A cylinder's hollow rod ends in a fork that must twist freely while it pushes and pulls. Design the piece that joins the two and closes the rod.

Zero is the rod's end face, with the fork above. The rod is Ø40 outside. Its bore has an M34 × 1 thread down to −8 mm, a Ø34.4 relief from there to −10 mm, and is Ø32 below that. The fork has a Ø28 collar from its underside at 6.5 mm down to −2.5 mm, with an O-ring of 25 × 2 mm round it, and then a Ø15 stem. A locknut's washer bears on that stem at −31.5 mm. Between collar and washer go two roller thrust bearings, 15 × 28 × 9, one for push and one for pull, and a plain bush of 15 × 17 × 10 steadies the stem.

Expect 8.1 kN both ways in use and an estimated 19 kN in a rare overrun. 180 a year. It is fitted with a spanner.

Push and pull both have to cross from a turning stem to a fixed rod, so I put a rib between the two thrust bearings. The stem leaves 29 mm for the stack; less two bearings of 9 mm, the rib is 11 mm thick, and the twist bush presses into it.

The piece is turned from C45, with pilot and bush seat in one chucking. Above the rib the bore is 28.2 mm: it takes the upper bearing and the fork's collar, and the O-ring seals against it. Below, a 2 mm skirt centres the lower bearing.

Outside, a Ø32 pilot lines it up with the rod, the M34 thread draws it in, and a 6 mm head seats on the rod's end, 0.5 mm short of the fork. Two flats, 36 mm across, take the spanner. It must be a thin one, 6 mm at most, as the fork is already on when the gland is screwed in.

The thinnest place is the pilot just above the rib, Ø31.95 round a 28.2 mm bore. That is 177 mm², or 107 MPa at 19 kN.

The model, in build123d:

```python
"""Rod gland. Closes the rod and carries the twist bearings; its head is drawn down on the rod's end.

Here zero is the skirt's lower end, 24.5 mm below the rod's end face; the fork is above.
"""

from build123d import *

SLIP = 0.05
LEAD_IN = 0.5
TWIST_BEARING = (15, 28, 9)
TWIST_BUSH = (15, 17, 10)
FINE = 1
LEG_L = 863  # from the pin at the cylinder's foot, where TWIST_Z starts too, to the fork's pin, with the rod in
ROD_D, ROD_PLAY = 40, 0.08
ROD_FORK_DROP = 43
TWIST_Z = 782
TWIST_RIB = 11
TWIST_ROOM = 28.2
GLAND_THREAD, GLAND_L, GLAND_HEAD, GLAND_FLATS, GLAND_RELIEF, GLAND_PILOT, GLAND_SKIRT = 34, 10, 6, 36, (34.4, 2), 32, 2
RIB_Z = TWIST_Z + TWIST_BEARING[2]
GLAND_Z = RIB_Z - GLAND_SKIRT
GLAND_H = LEG_L - ROD_FORK_DROP - LEAD_IN - GLAND_Z
UP = (Align.CENTER, Align.CENTER, Align.MIN)
CUT = Mode.SUBTRACT


def section(*steps):
    """Half the section of a turned piece, from (diameter, height); a third number breaks that corner by a chamfer."""
    points = [Vector(d / 2, z) for d, z, *_ in steps]
    outline = []
    for k, (point, step) in enumerate(zip(points, steps)):
        neighbours = (points[k - 1], points[(k + 1) % len(points)])
        outline += [point + (other - point).normalized() * step[2] for other in neighbours] if len(step) > 2 else [point]
    return Plane.XZ * Face(Wire.make_polygon(outline))


head, relief, rib = GLAND_H - GLAND_HEAD, GLAND_THREAD - 1.6 * FINE, GLAND_SKIRT + TWIST_RIB
pilot, outside = GLAND_PILOT - SLIP, ROD_D - ROD_PLAY
with BuildPart() as gland:
    revolve(section((TWIST_ROOM, 0), (pilot, 0, LEAD_IN), (pilot, head - GLAND_L), (GLAND_THREAD, head - GLAND_L + 1), (GLAND_THREAD, head - GLAND_RELIEF[1]),
                    (relief, head - GLAND_RELIEF[1]), (relief, head), (outside, head), (outside, GLAND_H, LEAD_IN), (TWIST_ROOM, GLAND_H, 1), (TWIST_ROOM, rib),
                    (TWIST_BUSH[1], rib, LEAD_IN), (TWIST_BUSH[1], GLAND_SKIRT), (TWIST_ROOM, GLAND_SKIRT)))
    with Locations(*[(way * (GLAND_FLATS + ROD_D) / 2, 0, head) for way in (-1, 1)]):  # spanner flats
        Box(ROD_D, ROD_D, GLAND_H, align=UP, mode=CUT)

result = gland.part
```
